- Closes the opening in the top of a linear axis's table, so that dust and dropped screws stay out of the belt and its clamps.
- It lies on two ledges, 4 below the payload face. The recess is 109 wide, the opening between the ledges 90.
- End caps leave 127 of length between them.
- M3 threads in the ledges at x ±46, y ±49.5 from the table's centre; button heads 1.65 high.
- Holes of 8.2 diameter at x ±33 and ±59, y ±48 also need covering.
- A steel strip passes 4.8 below the ledges.
- Customers bolt flat plates across the payload face. The cover itself carries no load.
- 300 a year.

A customer's plate must lie flat on the table, so cover and screw heads have to fit into 4 mm. Sheet of 2 mm plus 1.65 mm heads leaves 0.35 mm free. Thicker sheet of 2.5 mm would stand the heads proud.

The blank is 126.4 x 108 mm: 0.3 mm play to each cap and 0.5 mm to each side of the recess. At that length it just covers the outer access holes, which end 63.1 mm from the centre; the cover ends at 63.2.

It is flat, so laser cutting makes it in one step with no tool. I use 5052, anodised. Four 3.4 mm holes take the M3 screws, and the corners have a 1 mm radius.

The model, in FreeCAD:

```python
"""Top cover."""

import FreeCAD as App
import Part
from FreeCAD import Vector


def grid(us, vs):
    return [(u, v) for v in vs for u in us]


def both(size, about=0):
    return (about - size, about + size)


CLEAR = {3: 3.4, 4: 4.5, 5: 5.5, 6: 6.6, 8: 9}
BLOCK_X = 46
TABLE_L = 153
CAP_W, CAP_TONGUE = 108, 13
LEDGE_SCREW_Y = 49.5
TOP_COVER_OUTLINE, TOP_COVER_T = (TABLE_L - 2 * CAP_TONGUE - 0.6, CAP_W, 1), 2
TOP_COVER_SCREWS = grid(both(BLOCK_X), both(LEDGE_SCREW_Y))

width, height, radius = TOP_COVER_OUTLINE
holes = TOP_COVER_SCREWS
size = 3
thickness = TOP_COVER_T

piece = Part.makeBox(width, height, thickness, Vector(-width / 2, -height / 2, 0))
corners = [e for e in piece.Edges if abs(e.CenterOfMass.z - thickness / 2) < 1e-6]
piece = piece.makeFillet(radius, corners)

screws = [
    Part.makeCylinder(CLEAR[size] / 2, thickness + 2, Vector(u, v, -1))
    for u, v in holes
]
piece = piece.cut(screws)

result = piece
Part.show(result)
```
